This is the wetted body of a hygienic one-inch diaphragm valve, 3,000 a year. Take the crossing of pipe axis and stem axis as datum. Clamp ferrules, 25.4 mm outside and 22.2 mm bore, are butt-welded on 34 mm to each side. A flexible sheet is clamped on top at 16.5 mm height by a bonnet, 66 mm along the pipe and 68 mm across, with four M8 bolts on 46 x 54 mm. Shut, the sheet's underside is a dish 42 mm across with its middle at 9.5 mm: a 23 mm radius that runs through a reverse 12 mm radius into the clamped face. Pressed down there with up to 1,140 N, it must close the passage. The line carries milk and juice at 10 bar, is tested at 16 bar and steamed at 105 °C, and must drain with the stem 30 degrees above level.

The sheet needs a wall across the passage to close on, so the passage rises over it and down again, a shape that is slow to mill but easy to cast. So I choose 316 investment casting, with cores that draw out of both ends and the top; only the seal faces, bolt holes and weld ends are milled, and the whole is polished.

Each port climbs to the weir on a 50 mm radius with 4 mm corners, and its sides leave the bore tangentially, so that liquid runs out when the valve leans. The weir is about 6 mm thick at mid-crest, and its 1.5 mm edge radii keep it from cutting the sheet. The crest follows the sheet's dish, so they touch from end to end.

The tube's wall is 2.1 mm; at 16 bar its hoop stress is 1.6 × 11.1 / 2.1 = 8.5 MPa. The flange is 4 mm thick, with 9 mm holes for the bolts.

The model, in CadQuery:

```python
"""Body."""

import math
import cadquery as cq

FACE_TO_FACE, FERRULE_L = 127, 29.5
BORE_D = 22.2
BODY_L, BODY_D = FACE_TO_FACE - 2 * FERRULE_L, 26.4
FLANGE_X, FLANGE_Y, FLANGE_BOW, FLANGE_R, FLANGE_T = 66, 68, 2.5, 7, 4
BOLT_X = 46
BOLT_Y = 54
BOLT_HOLE = 9
FACE_Z = 16.5
BOWL_R, BOWL_FLOOR_Z, BOWL_ARC, BOWL_BLEND = 27, -5, 40, 6
CHAMBER_R, THROAT_X, THROAT_W, THROAT_Z = 19, 11, 20, -4  # each port's funnel meets the bore at its throat
WEIR_TOP, WEIR_ARC, WEIR_CORNER_R, WEIR_EDGE_R = 5, 50, 4, 1.5
SEAT_R = 21
SEAT_DEPTH = 7
SEAT_EDGE_R = 12
SEAT_ARC = (SEAT_R**2 + SEAT_DEPTH**2) / (2 * SEAT_DEPTH) - SEAT_EDGE_R
SEAT_ANGLE = math.asin(SEAT_R / (SEAT_ARC + SEAT_EDGE_R))
CREST_Z = FACE_Z - SEAT_DEPTH
MOUTH_Z = 55


def seams(faces, others):
    """The edges in which two sets of faces meet."""
    edges = [edge for face in others for edge in face.Edges()]
    return [edge for face in faces for edge in face.Edges() if any(edge.isSame(other) for other in edges)]


def flange():
    middle, y = FLANGE_X / 2, FLANGE_Y / 2
    x = middle - FLANGE_BOW
    return (
        cq.Workplane("XY", origin=(0, 0, FACE_Z - FLANGE_T))
        .moveTo(x, -y)
        .threePointArc((middle, 0), (x, y))
        .lineTo(-x, y)
        .threePointArc((-middle, 0), (-x, -y))
        .close()
        .extrude(FLANGE_T)
        .edges("|Z")
        .fillet(FLANGE_R)
    )


def above_seat():
    """All that lies above the body's face and its dished seat."""
    turn = (SEAT_ARC * math.sin(SEAT_ANGLE), CREST_Z + SEAT_ARC - SEAT_ARC * math.cos(SEAT_ANGLE))
    return (
        cq.Workplane("XZ")
        .moveTo(0, CREST_Z)
        .radiusArc(turn, -SEAT_ARC)
        .radiusArc((SEAT_R, FACE_Z), SEAT_EDGE_R)
        .lineTo(FLANGE_Y, FACE_Z)
        .lineTo(FLANGE_Y, MOUTH_Z)
        .lineTo(0, MOUTH_Z)
        .close()
        .revolve(360, (0, 0, 0), (0, 1, 0))
    )


def bowl():
    """A bowl that rises from its floor to the underside of the flange, and runs on straight."""
    return (
        cq.Workplane("XZ")
        .moveTo(0, BOWL_FLOOR_Z)
        .radiusArc((BOWL_R, FACE_Z - FLANGE_T), -BOWL_ARC)
        .lineTo(BOWL_R, MOUTH_Z)
        .lineTo(0, MOUTH_Z)
        .close()
        .revolve(360, (0, 0, 0), (0, 1, 0))
        .rotate((0, 0, 0), (0, 0, 1), 45)
    )


def tube(diameter):
    """A round bar along the flow, from face to face."""
    return cq.Workplane("XY").cylinder(FACE_TO_FACE, diameter / 2).rotate((0, 0, 0), (0, 1, 0), 90)


def waterway():
    """The way from one port up the weir's ramp. Its sides run tangent out of the bore, so it drains with the stem 23 degrees or more above level."""
    weir = (
        cq.Workplane("XY")
        .cylinder(FLANGE_Y, WEIR_ARC)
        .rotate((0, 0, 0), (1, 0, 0), 90)
        .translate((WEIR_TOP / 2 + WEIR_ARC, 0, FACE_Z + 1))
    )
    room = (
        cq.Workplane("XY", origin=(THROAT_X, 0, THROAT_Z))
        .ellipse(CHAMBER_R - THROAT_X, THROAT_W / 2)
        .workplane(offset=FACE_Z + 1 - THROAT_Z)
        .center(-THROAT_X, 0)
        .circle(CHAMBER_R)
        .loft(ruled=True)
        .union(tube(BORE_D))
        .intersect(weir)
    )
    ramp = room.faces("%CYLINDER").faces("<X")
    return ramp.edges().filter(lambda edge: edge.Center().z < FACE_Z).fillet(WEIR_CORNER_R)


def body_shell():
    """The outside of the body: tube, blended bowl and flange."""
    envelope = (
        cq.Workplane("XY", origin=(0, 0, FACE_Z - 2 * BODY_D))
        .box(BODY_L, FLANGE_Y, 2 * BODY_D, centered=(True, True, False))
    )
    # cove under the flange
    cove = (
        cq.Workplane("XZ")
        .moveTo(BOWL_R - 1.2, FACE_Z - FLANGE_T - 1.6)
        .radiusArc((BOWL_R + 1.8, FACE_Z - FLANGE_T), 3.5)
        .lineTo(CHAMBER_R, FACE_Z - 1)
        .close()
        .revolve(360, (0, 0, 0), (0, 1, 0))
    )
    return (
        tube(BODY_D)
        .union(bowl())
        .edges("%BSPLINE")
        .fillet(BOWL_BLEND)
        .intersect(envelope)
        .union(flange())
        .union(cove)
    )


def in_dish(face):
    """Whether a face follows the dished seat."""
    return face.geomType() in ("SPHERE", "TORUS") and all(
        v.Z > CREST_Z - 1 and math.hypot(v.X, v.Y) < SEAT_R + 0.1 for v in face.Vertices()
    )


def body_casting():
    way = waterway()
    body = body_shell().cut(way).cut(way.rotate((0, 0, 0), (0, 0, 1), 180)).cut(above_seat())
    faces = body.faces().vals()
    seat = [face for face in faces if in_dish(face)]
    others = [face for face in faces if face.geomType() != "PLANE" and not in_dish(face)]
    return body.newObject(seams(seat, others)).fillet(WEIR_EDGE_R)


result = (
    body_casting()
    .copyWorkplane(cq.Workplane("XY", origin=(0, 0, FACE_Z)))
    .rarray(BOLT_X, BOLT_Y, 2, 2)
    .hole(BOLT_HOLE)
)
```
